- Holds the stator of a 21 kW router spindle motor and carries its heat, about 1.6 kW, into water.
- Datum: the step in the housing that the sleeve's rear end meets; y forward.
- Stator: steel, Ø120.1, y 38 to 198, torque 16.7 Nm. It is fitted first, from the front, and swells the sleeve by 0.08 mm. Its coils, Ø110, stand out 28 mm at each end.
- Housing: bore Ø136. Water enters at y 188.5 and leaves at y 41.5, both on the left seen from behind: 4 l/min, up to 3 bar.
- Drain holes at y 20.5 and 212.5 must show any leak before it reaches the motor.
- O-rings: four, 131 × 3 mm, FKM.
- An M5 screw from below at y 7 stops the sleeve turning and earths it.
- The front bearing head closes the bore at y 233.
- 300 a year.

Water at 4 l/min takes up 1.6 kW with a rise of 1,600 / (0.067 × 4,190) = 5.7 K. Eight grooves, 15 mm wide, cover nearly the whole stator, from y 34 to 196. The ribs between them are open on alternate sides, so the water must go round each groove to reach the next.

The sleeve is turned from aluminium 6061-T6, which conducts heat well; the openings are milled. The grooves leave 4 mm of wall over the stator. The Ø120 bore grips it by 0.1 mm, which stresses the wall to at most 0.1 / 120 × 70,000 = 58 MPa. A step to Ø117 sets its place.

Outside, Ø135.84 leaves 0.08 mm of play once the stator has swollen it, so it still slides in. Two O-ring grooves at each end straddle the drain hole. The M5 thread takes 16.7 / 0.068 = 250 N. At 232.7 mm long, the sleeve has 0.3 mm of end play.

CAD program (build123d, mm):

```python
"""Cooling sleeve."""

from typing import NamedTuple
from build123d import *

DOWN = (0, 0, -1)


class Holes(NamedTuple):
    """Like holes, drilled into a face that looks toward `out`."""
    name: str
    out: tuple
    mouths: list
    d: float
    depth: float
    thread: tuple = None  # diameter, pitch, depth
    seat: tuple = None  # counterbore: diameter, depth
    sink: float = None  # diameter of a 90 degree countersink
    fit: bool = False  # reamed


class Groove(NamedTuple):
    y: float
    width: float
    mouth: float
    root: float

    @property
    def middle(self):
        return self.y + self.width / 2


PLATE_L, CYLINDER_L, BLOCK_L = 18, 58, 62
HOUSING_L = 285
CYLINDER_Y = PLATE_L
BLOCK_Y = CYLINDER_Y + CYLINDER_L
HOUSING_Y = BLOCK_Y + BLOCK_L
SPIGOT_L = 6
SHAFT_Y = 110
ROTOR_SHOULDER = 289
SLEEVE_L = 214
SEAT_START = ROTOR_SHOULDER - SLEEVE_L
STATOR_D = 120
STAND_OFF = 2  # gap between the rotor's core and its end ring; here it only helps to place the stator
SUPPORT_L = 14
SLEEVE_BOSS_L = 21
SLEEVE_Y = SHAFT_Y + SEAT_START
STACK_Y = SLEEVE_Y + SLEEVE_BOSS_L + SUPPORT_L + STAND_OFF
JACKET_D = 136
JACKET_START = 46
JACKET_PLAY, JACKET_END_PLAY = 0.16, 0.3  # the shrunk-in stator swells the sleeve by 0.08
JACKET_L = HOUSING_L - SPIGOT_L - JACKET_START - JACKET_END_PLAY
JACKET_Y = HOUSING_Y + JACKET_START
JACKET_OUT = [(JACKET_D - 1.5, 0), (JACKET_D - JACKET_PLAY, 2), (JACKET_D - JACKET_PLAY, JACKET_L)]
JACKET_BORE = [(117, 0), (117, STACK_Y - JACKET_Y), (STATOR_D, STACK_Y - JACKET_Y), (STATOR_D, JACKET_L - 2), (STATOR_D + 1.5, JACKET_L)]
CHANNELS = [Groove(34 + 21 * k, 15, JACKET_D, 128) for k in range(8)]
CROSSOVERS = [((-1) ** k, a.y + a.width, b.y) for k, (a, b) in enumerate(zip(CHANNELS, CHANNELS[1:]))]  # ribs open on alternate sides
JACKET_GROOVES = [Groove(y, 4, JACKET_D, 131.2) for y in (12, 25, 204, 217)]
JACKET_HOLES = [Holes("locating screw", DOWN, [(0, 7, -JACKET_D / 2)], 4.2, 10, (5, 0.8, 10))]  # the screw clamps bare metal to bare metal: it takes the torque and earths the stator


def turn(outside, bore, mode=Mode.ADD):
    if not isinstance(bore, list):
        bore = [(bore, outside[0][1]), (bore, outside[-1][1])]
    with BuildSketch() as section:
        Polygon(*[(d / 2, y) for d, y in outside + bore[::-1]], align=None)
    revolve(section.sketch, Axis.Y, mode=mode)


def groove(*grooves):
    for g in grooves:
        turn([(g.root, g.y), (g.root, g.y + g.width)], g.mouth, Mode.SUBTRACT)


def drill(*groups):
    for h in groups:
        with Locations(*[Plane(mouth, z_dir=h.out) for mouth in h.mouths]):
            for d, *_, depth in filter(None, [(h.d, h.depth), h.thread, h.seat]):
                Cylinder(d / 2, depth, align=(Align.CENTER, Align.CENTER, Align.MAX), mode=Mode.SUBTRACT)
            if h.sink:
                Cone(0, h.sink / 2, h.sink / 2, align=(Align.CENTER, Align.CENTER, Align.MAX), mode=Mode.SUBTRACT)


with BuildPart() as piece:
    turn(JACKET_OUT, JACKET_BORE)
    groove(*CHANNELS, *JACKET_GROOVES)
    for side, start, end in CROSSOVERS:
        with Locations((side * (CHANNELS[0].root / 2 + 5), (start + end) / 2, 0)):
            Box(10, end - start, JACKET_D, mode=Mode.SUBTRACT)
    drill(*JACKET_HOLES)

result = piece.part
```
